An operator switches a 660 V circuit breaker with this handle. It rides on a live steel lever and is the only moving part that leaves the case.

Axes at the lever's pivot: x across, y toward on, z up the handle, mm.

- The lever ends in a flat bridge, 2 thick and 54.4 wide, from y = -8 to 19, outer face at z = 54. It has a 5 mm hole at y = 7.
- Spring hooks rise about 3 above the bridge at x = ±18, y = 7.
- Swing: from 11° toward -y to 18.5° toward +y.
- The case's curved ceiling has a radius of 61.5 and is 62.5 wide; it holds the handle down. Its window, 46 wide, from y = -23 to 29, must stay closed in every position.
- Reach at most 117 from the pivot.
- Hand load up to 250 N.
- Yearly number: 20,000.

The hand is one moulding away from a live lever, so the handle is compression-moulded in glass-filled polyester (BMC), an insulator.

A curved shield of 61 mm radius runs 0.5 mm under the ceiling. It spans 44° to each side: at on, its trailing end still laps the window's edge by about 4 mm. Skirts at both sides reach down beside the lever's bridge and lengthen the path from live steel to the window.

The underside has a flat seat with two lips, 2 mm deep, that hold the bridge fore and aft. A 4.8 mm peg enters its hole. Two pockets, 3.5 mm deep, clear the spring hooks. No screw is needed, since the ceiling keeps the handle down.

The paddle is 36 x 12 mm at its root and ends 98 mm from the pivot. With 250 N at the tip, the root sees 250 × 37 / (36 × 12² / 6) = 11 MPa, which is low for BMC.

The model, in FreeCAD:

```python
"""Handle. About the lever's pivot, the paddle along z. The shield's skirts reach down over the live lever."""

import FreeCAD as App
import Part
from FreeCAD import Vector
from math import cos, radians, sin, tan

DRAFT = 1
STEEL_T = 2
PLAY = 0.2
SPRING_X = 18
LEVER_IN = 25.2
LEVER_TOP = 54
LEVER_U = (-8, 19)
HOOK_U = 7
PEG_D = 5
SHIELD_R, SHIELD_T, SHIELD_W, SHIELD_ANGLE, SKIRT_R, SKIRT_IN, SKIRT_FOOT = 61, 3, 61.5, 44, 52.5, 28, 35
PADDLE_R, PADDLE_W, PADDLE_T, PADDLE_DRAFT = 98, 36, 12, 2


def toward(p, length, angle):
    return p + Vector(0, length * cos(radians(angle)), length * sin(radians(angle)))


ORIGIN = Vector(0, 0, 0)


def block(w, l, start, end, draft=DRAFT, x=0, y=0):
    """A moulded block or pocket, w x l at height start, that narrows by its draft on the way to end."""
    lean = 2 * abs(end - start) * tan(radians(draft))
    rims = []
    for a, b, z in ((w, l, start), (w - lean, l - lean, end)):
        corners = [(-a / 2, -b / 2), (a / 2, -b / 2), (a / 2, b / 2), (-a / 2, b / 2), (-a / 2, -b / 2)]
        rims.append(Part.makePolygon([Vector(x + u, y + v, z) for u, v in corners]))
    return Part.makeLoft(rims, True, True)


def post(d, start, end, x=0, y=0):
    """A round boss or hole, d across at height start."""
    high = abs(end - start)
    return Part.makeCone(d / 2, d / 2 - high * tan(radians(DRAFT)), high, Vector(x, y, start), Vector(0, 0, end - start))


def barrel(r):
    """A cylinder about the pivot, as wide as the shield, with its seam at the bottom."""
    return Part.makeCylinder(r, SHIELD_W, Vector(SHIELD_W / 2, 0, 0), Vector(-1, 0, 0))


middle, wide = sum(LEVER_U) / 2, LEVER_U[1] - LEVER_U[0]

hollow = barrel(SHIELD_R - SHIELD_T).common(block(2 * SKIRT_IN, 200, SKIRT_FOOT, SHIELD_R))

# on the lever's bridge
seat = block(2 * LEVER_IN - 4, wide + 7, SHIELD_R, LEVER_TOP - STEEL_T, y=middle)
seat = seat.cut(block(SHIELD_W, wide + 2 * PLAY, LEVER_TOP - STEEL_T, LEVER_TOP, y=middle))
seat = seat.common(barrel(SHIELD_R - 1))

low, high = 90 - SHIELD_ANGLE, 90 + SHIELD_ANGLE
outer = [toward(ORIGIN, SHIELD_R, a) for a in (low, 90, high)]
inner = [toward(ORIGIN, SKIRT_R, a) for a in (high, 90, low)]
profile = Part.Wire([
    Part.Arc(*outer).toShape(),
    Part.LineSegment(outer[2], inner[0]).toShape(),
    Part.Arc(*inner).toShape(),
    Part.LineSegment(inner[2], outer[0]).toShape(),
])
profile.translate(Vector(-SHIELD_W, 0, 0))
handle = Part.Face(profile).extrude(Vector(2 * SHIELD_W, 0, 0))
handle = handle.common(block(SHIELD_W, 200, SKIRT_FOOT, SHIELD_R + 1))

grow = 2 * 2 * tan(radians(PADDLE_DRAFT))
handle = handle.fuse(block(PADDLE_W + grow, PADDLE_T + grow, SHIELD_R - 2, PADDLE_R, draft=PADDLE_DRAFT))

# the paddle's corners, its top rim and its foot
handle = handle.makeFillet(1.6, [e for e in handle.Edges if SHIELD_R + 1 < e.CenterOfMass.z < PADDLE_R - 1])
handle = handle.makeFillet(1.2, [e for e in handle.Edges if e.CenterOfMass.z > PADDLE_R - 0.01])
handle = handle.makeFillet(2, [
    e for e in handle.Edges
    if abs(e.CenterOfMass.z - SHIELD_R) < 1 and abs(e.CenterOfMass.x) < PADDLE_W / 2 + 1
])

handle = handle.cut(hollow)
handle = handle.fuse(seat)

# peg, and room for the spring hooks
handle = handle.fuse(post(PEG_D - PLAY, LEVER_TOP, LEVER_TOP - STEEL_T - 0.5, y=HOOK_U))
for x in (-SPRING_X, SPRING_X):
    handle = handle.cut(block(8, 14, LEVER_TOP, LEVER_TOP + 3.5, draft=30, x=x, y=HOOK_U))

result = handle.removeSplitter()
Part.show(result)
```
